This is the foot of a tracking turntable, lying flat on a hall floor or bolted to a customer's stand; 40 are needed a year. Four vibration isolators stand on it, one on each side of the pan axis and 193 mm from it, each with two M6 threads 110 mm apart in its lower bar, 12 mm high. They carry 240 kg. Taking the pan axis as datum, with y to the rear, customers use M10 threads at x ±215, ten a side from y -270 at 65 mm pitch, and also at (±148, -270), (±148, -205), (±127, -182) and (0, -270). An M6 earth lead joins at the left edge. The plate should be heavy enough to steady the machine, but under 70 kg, and stay within 540 x 720 mm. Nothing may stand out below.

Weight is wanted here and the threads are coarse, so plain S235 does the job. At 490 x 650 x 25 mm it weighs 0.49 x 0.65 x 0.025 x 7850 = 62.5 kg, or 62 kg once drilled. The outline is laser cut, and the holes are finished on the mill.

The 25 mm thickness gives each M10 thread 2.5 diameters. It also lets the isolator screws come from below: their heads sit in counterbores 10 mm deep, 4 mm clear of the floor, with 15 mm of steel above them. An M6 x 25 screw then reaches 10 mm into the isolator's bar.

The plate runs from 287 mm in front of the pan axis to 363 mm behind it, which leaves at least 17 mm from any M10 hole's centre to the edge. The corners are clipped by 12 mm and the upper edge is bevelled by 3 mm, since people handle and pass it.

The part in build123d (millimetres):

```python
"""Bottom plate."""

import math
from typing import NamedTuple
from build123d import *

FLIP = Rot(X=180)
LEFT, RIGHT = SIDES = (-1, 1)
PITCH = {2: 0.4, 3: 0.5, 4: 0.7, 5: 0.8, 6: 1, 8: 1.25, 10: 1.5}  # ISO 261 coarse
TAP_DRILL = {2: 1.6, 3: 2.5, 4: 3.3, 5: 4.2, 6: 5, 8: 6.8, 10: 8.5}
CLEARANCE = {2: 2.4, 3: 3.4, 4: 4.5, 5: 5.5, 6: 6.6, 8: 9}  # ISO 273 medium
COUNTERBORE = {4: 10, 5: 10, 6: 11, 8: 14}
COUNTERSINK = 2.25  # x d, for ISO 10642
DRILL_POINT, REAM_STOCK = 140, 0.2
DRAFT = 1


class Holes(NamedTuple):
    """A pattern of holes. Each place lies in a mouth, with its z pointing out of the metal."""
    kind: str  # drill, tap, ream, counterbore or countersink
    size: float  # the screw's size; for drill and ream, the diameter
    depth: float
    places: list
    through: bool = False
    head: float = 0  # depth of a counterbore
    fine: float = 0  # pitch of a fine thread


def at(points, z, under=False):
    return [Pos(x, y, z) * (FLIP if under else Location()) for x, y in points]


def corners(x, y):
    return [(-x, -y), (x, -y), (x, y), (-x, y)]


def on_four_sides(x, y):
    return corners(x, y) + corners(y, x)


def lean(height, angle=DRAFT):
    return height * math.tan(math.radians(angle))


PLATE_W, PLATE_L, PLATE_T, PLATE_FRONT = 490, 650, 25, -287
PLATE_CLIP, PLATE_BEVEL = 12, 3
PLATE_ROW_X, PLATE_ROW_Y, PLATE_PITCH, PLATE_ROW_N = 215, -270, 65, 10
PLATE_INNER_X, PLATE_THIRD, PLATE_EARTH = 148, (127, -182), (-234, -208)
ISOLATOR_OFFSET = 193
ISOLATOR_SCREW_X = 55
ISOLATOR_SCREWS = on_four_sides(ISOLATOR_SCREW_X, ISOLATOR_OFFSET)
PLATE_GRID = Holes("tap", 10, PLATE_T, at(
    [(s * PLATE_ROW_X, PLATE_ROW_Y + k * PLATE_PITCH) for s in SIDES for k in range(PLATE_ROW_N)]
    + [(s * PLATE_INNER_X, PLATE_ROW_Y + k * PLATE_PITCH) for s in SIDES for k in range(2)]
    + [(s * PLATE_THIRD[0], PLATE_THIRD[1]) for s in SIDES] + [(0, PLATE_ROW_Y)], PLATE_T), True)
PLATE_EARTH_TAP = Holes("tap", 6, PLATE_T, at([PLATE_EARTH], PLATE_T), True)
PLATE_ISOLATOR_HOLES = Holes("counterbore", 6, PLATE_T, at(ISOLATOR_SCREWS, 0, True), True, 10)


def shifted(points, origin):
    return [(x + origin[0], y + origin[1]) for x, y in points]


def drill_size(holes):
    if holes.kind == "tap":
        return holes.size - holes.fine if holes.fine else TAP_DRILL[holes.size]
    if holes.kind == "ream":
        return round(holes.size, 1) - REAM_STOCK
    return holes.size if holes.kind == "drill" else CLEARANCE[holes.size]


def drill_depth(holes):
    """The full diameter of a blind hole runs three pitches past its thread."""
    return holes.depth + (0 if holes.through else {"tap": 3 * PITCH.get(holes.size, 1), "ream": 1}.get(holes.kind, 0))


def drill_tip(d):
    return lean(d / 2, 90 - DRILL_POINT / 2)


def hole_shape(holes):
    drill, deep = drill_size(holes) / 2, drill_depth(holes)
    if holes.kind in ("tap", "ream"):
        points = [(holes.size / 2, 0), (holes.size / 2, -holes.depth)] + ([] if holes.through else [(drill, -holes.depth), (drill, -deep)])
    elif holes.kind == "counterbore":
        wide = COUNTERBORE[holes.size] / 2
        points = [(wide, 0), (wide, -holes.head), (drill, -holes.head), (drill, -deep)]
    elif holes.kind == "countersink":
        wide = COUNTERSINK * holes.size / 2
        points = [(wide, 0), (drill, drill - wide), (drill, -deep)]
    else:
        points = [(drill, 0), (drill, -deep)]
    with BuildPart(mode=Mode.PRIVATE) as shape:
        with BuildSketch(Plane.XZ):
            Polygon((0, -deep - (0 if holes.through else drill_tip(2 * drill))), *points[::-1], (0, 0), align=None)
        revolve(axis=Axis.Z)
    return shape.part


def drill(*patterns):
    """Sinks the hole patterns into the part that is being built."""
    for holes in patterns:
        shape = hole_shape(holes)
        with Locations(*holes.places):
            add(shape, mode=Mode.SUBTRACT)


def octagon(half_x, half_y, flat_x, flat_y):
    return [(half_x, -flat_y), (half_x, flat_y), (flat_x, half_y), (-flat_x, half_y), (-half_x, flat_y), (-half_x, -flat_y), (-flat_x, -half_y), (flat_x, -half_y)]


PLATE_OUTLINE = shifted(octagon(PLATE_W / 2, PLATE_L / 2, PLATE_W / 2 - PLATE_CLIP, PLATE_L / 2 - PLATE_CLIP), (0, PLATE_FRONT + PLATE_L / 2))

with BuildPart() as plate:
    with BuildSketch():
        Polygon(*PLATE_OUTLINE, align=None)
    extrude(amount=PLATE_T)
    chamfer(plate.edges().group_by(Axis.Z)[-1], PLATE_BEVEL)
    drill(PLATE_GRID, PLATE_EARTH_TAP, PLATE_ISOLATOR_HOLES)

result = plate.part
```
